At the root of a drone's removable arm, this piece plugs into the body by hand. Datum: arm axis at the body face, x outward, z up.

- Body: a 35 mm bore from x = −9 to −52; a seat at x = −3.5 in a recess 47.5 mm wide, from z = 29.25 to −62.25, with 5.25 mm corners; an M5 thread at z = −46, whose screw must stay with the arm.
- A 4 mm pin stands 1.6 mm into the bore at x = −28, left or right according to the rotor's direction. The wrong arm must not go home.
- Arm: a 30 mm tube from x = −25 outward, and a 27 mm plug from x = −41 to −25, with 4.1 mm side holes at x = −38.
- Thrust: 80 N up at x = 463.
- Rain must stay out of the bore, and damp must not make the joint seize.
- 480 a year.

At 480 a year a mould pays. PBT-GF30 takes up little water, so the fit stays free where nylon would swell. The seats are moulded with stock and then turned.

The spigot is 34.88 mm across and ends at x = −51. Its groove, 32.6 mm across at x = −11.5, squeezes a 1.5 mm O-ring by 20%. Two keyways, 4.2 mm wide with flared mouths, accept the body's pin on either side. A cross hole at x = −38 takes a short pin that shuts the unused keyway and locks the plug.

The flange, 47 × 91 × 4 mm, has 0.25 mm of room all round, so the recess takes the arm's twist. Outside it, a sleeve with a 30.2 mm bore grips the tube as far as x = 50, with a hole for an M3 cross bolt. Four thin gussets brace it; the lower one runs to the screw's boss. A 3 mm tapped lip in that boss keeps a waisted screw captive.

The part in CadQuery (millimetres):

```python
"""Arm collar."""

import cadquery as cq

CLEAR = {2: 2.4, 2.5: 2.9, 3: 3.4, 4: 4.5, 5: 5.5}
BOLT_HOLE = 3.1
TUBE_D = 30
TUBE_START = -25
SEAT_X, FLANGE_T = -3.5, 4
FLANGE_W = 47
FLANGE_TOP = 29
FLANGE_BOTTOM = -62
FLANGE_R = 5
SPIGOT_D, SPIGOT_END, SPIGOT_PLAY = 35, -51, 0.12  # the spigot carries the arm's moment; its PBT doesn't swell in the damp, and the play leaves room for heat
KEY_D = 4
KEY_X = -28
CODE_X = -38
KEYWAY_W, KEYWAY_DEPTH, KEYWAY_MOUTH = 4.2, 1.8, (9, 5)  # the mouth's width and length
KEYWAY_Y, KEYWAY_END = (SPIGOT_D - SPIGOT_PLAY) / 2 - KEYWAY_DEPTH, KEY_X + 0.4
SEAL_X, SEAL_W, SEAL_D = -11.5, 2, 32.6  # its O-ring, squeezed 20%, stops rain that runs down the arm
COLLAR_L, COLLAR_D = 50, (38.8, 35.6)
GUSSET_T, GUSSET_TOP, GUSSET_BOTTOM, GUSSET_SIDE = 2.6, 28, -41, 22.5  # the lower one reaches the thumb screw's boss
CROSS_BOLT_X, CROSS_BOLT_SEAT, NUT_SEAT = 42, 17.5, 8
THUMB_Z, THUMB_BOSS = -46, 6
THUMB_LIP = 3
PLUG_D = 27
GLUE_GAP = 0.2  # on the diameter of a bonded tube


def turned(points):
    """A solid turned about the x axis from (x, radius) points."""
    return cq.Workplane("XY").polyline(points).close().revolve(360, (0, 0, 0), (1, 0, 0))


face = SEAT_X + FLANGE_T
tip = COLLAR_D[1] / 2 - 0.3
spigot = (SPIGOT_D - SPIGOT_PLAY) / 2
bore, stop = (TUBE_D + GLUE_GAP) / 2, (PLUG_D + GLUE_GAP) / 2
lead_in = (TUBE_D + 1.1) / 2

flange = (
    cq.Workplane("YZ", origin=(SEAT_X, 0, (FLANGE_TOP + FLANGE_BOTTOM) / 2))
    .placeSketch(cq.Sketch().rect(FLANGE_W, FLANGE_TOP - FLANGE_BOTTOM).vertices().fillet(FLANGE_R))
    .extrude(FLANGE_T, taper=1.5)
)

# spigot, with its chamfer and seal groove, and collar
body = turned([
    (SPIGOT_END, 0),
    (SPIGOT_END, spigot - 1),
    (SPIGOT_END + 1, spigot),
    (SEAL_X - SEAL_W / 2, spigot),
    (SEAL_X - SEAL_W / 2, SEAL_D / 2),
    (SEAL_X + SEAL_W / 2, SEAL_D / 2),
    (SEAL_X + SEAL_W / 2, spigot),
    (face, spigot),
    (face, COLLAR_D[0] / 2),
    (COLLAR_L, COLLAR_D[1] / 2),
    (COLLAR_L, 0),
])

upright_gusset = (
    cq.Workplane("YZ", origin=(face, 0, 0))
    .moveTo(0, (GUSSET_TOP + GUSSET_BOTTOM) / 2)
    .rect(GUSSET_T, GUSSET_TOP - GUSSET_BOTTOM)
    .workplane(offset=COLLAR_L - 4 - face, origin=(face, 0, 0))
    .rect(GUSSET_T - 1, 2 * tip)
    .loft()
)
side_gusset = (
    cq.Workplane("YZ", origin=(face, 0, 0))
    .rect(2 * GUSSET_SIDE, GUSSET_T)
    .workplane(offset=CROSS_BOLT_X - 6 - face, origin=(face, 0, 0))
    .rect(2 * tip, GUSSET_T - 1)
    .loft()
)
thumb_boss = cq.Workplane(
    obj=cq.Solid.makeCone(6, 5.8, THUMB_BOSS, cq.Vector(face, 0, THUMB_Z), cq.Vector(1, 0, 0))
)

# tube and plug bores, with the tube's lead-in
bores = turned([
    (SPIGOT_END, 0),
    (SPIGOT_END, stop),
    (TUBE_START, stop),
    (TUBE_START, bore),
    (COLLAR_L - (lead_in - bore), bore),
    (COLLAR_L, lead_in),
    (COLLAR_L, 0),
])

collar = flange.union(body).union(upright_gusset).union(side_gusset).union(thumb_boss).cut(bores)

# cross bolt and its seats
collar = collar.cut(
    cq.Workplane("XZ").moveTo(CROSS_BOLT_X, 0).circle(BOLT_HOLE / 2).extrude(COLLAR_L, both=True)
)
nut_seat = (
    cq.Workplane("XZ", origin=(0, -CROSS_BOLT_SEAT, 0))
    .moveTo(CROSS_BOLT_X, 0)
    .circle(NUT_SEAT / 2)
    .extrude(5)
)
collar = collar.cut(nut_seat).cut(nut_seat.mirror("XZ"))

# keyways, with flared mouths
mouth = [(SPIGOT_END, KEYWAY_MOUTH[0] / 2), (SPIGOT_END + KEYWAY_MOUTH[1], KEYWAY_W / 2)]
keyway = (
    cq.Workplane("XZ", origin=(0, -KEYWAY_Y, 0))
    .moveTo((SPIGOT_END + KEYWAY_END) / 2, 0)
    .slot2D(KEYWAY_END - SPIGOT_END + KEYWAY_W, KEYWAY_W)
    .extrude(2 * KEYWAY_DEPTH)
    .polyline([*mouth, *[(x, -y) for x, y in reversed(mouth)]])
    .close()
    .extrude(2 * KEYWAY_DEPTH)
)
collar = collar.cut(keyway).cut(keyway.mirror("XZ"))
collar = collar.cut(
    cq.Workplane("XZ").moveTo(CODE_X, 0).circle((KEY_D + 0.1) / 2).extrude(SPIGOT_D, both=True)
)

# thumb screw's hole, with a lip at its end
thumb = cq.Workplane("YZ", origin=(SEAT_X, 0, THUMB_Z))
collar = collar.cut(thumb.circle(5 / 2).extrude(FLANGE_T + THUMB_BOSS))
thumb = cq.Workplane("YZ", origin=(SEAT_X, 0, THUMB_Z))
collar = collar.cut(thumb.circle(CLEAR[5] / 2).extrude(FLANGE_T + THUMB_BOSS - THUMB_LIP))

result = collar
```
